At each end of a robot arm's forearm, eight M3 countersunk screws sit in a ring round the tube, and they need a cover that keeps splashes and dirt out of the heads yet comes off without tools, since the wrist is removed at one of these ends for service. The screws lie in a step of Ø74.2 that runs 8 mm from the tube's end, centred 4.4 mm from that end, with heads up to 7 mm across and just below the surface; the tube beyond the step and the neighbouring piece are both Ø75. People handle the arm and may wipe it with oily hands; 1,200 covers are needed a year.

A stretched rubber band needs no fastener and rolls off by hand. NBR stands up to oil.

The bore is 73.2 mm for a seat of 74.2, a stretch of 1.4%: it grips all round and is still easy to pull on. The band is 9 mm wide, to keep splashes out of the heads, which reach from 0.9 to 7.9 mm. One of 8 mm would have at most 0.1 mm of rubber beyond them at the step's edge; the stretch narrows it by about 0.05 mm, and if cut 0.1 mm short it could leave them open. At 9 mm, even a band cut that short has at least 0.7 mm of rubber on each side of the heads. The step must be as wide, or the band would ride up on its edge: the forearm tube's designer is asked to widen it from 8 to 9 mm at both ends. The step's edge keeps the band from wandering up the tube.

The wall is 1.4 mm, so once on, the band stands about 1 mm proud of the tube, which gives fingers something to push. It is cut from rubber tube on a lathe, which also cuts a fine groove, 0.6 mm wide and 0.3 deep, 2.5 mm from one edge.

CAD program (OpenSCAD, mm):

```openscad
// Trim band.

$fn = 192;

BAND_STRETCH = 1;
TRIM_WIDTH = 9;  // covers the screws' heads with rubber to spare; the tube's step must be as wide
TRIM_D = 76;
TRIM_GROOVE_Z = 2.5;
TRIM_GROOVE = 0.6;
TRIM_GROOVE_DEPTH = 0.3;
TRIM_SEAT = 74.2;

// A plain ring.
module sleeve(bore, d, z0, z1) {
    rotate_extrude()
        translate([bore / 2, z0])
            square([(d - bore) / 2, z1 - z0]);
}

difference() {
    sleeve(TRIM_SEAT - BAND_STRETCH, TRIM_D, 0, TRIM_WIDTH);
    sleeve(TRIM_D - 2 * TRIM_GROOVE_DEPTH, TRIM_D + 1, TRIM_GROOVE_Z, TRIM_GROOVE_Z + TRIM_GROOVE);
}
```
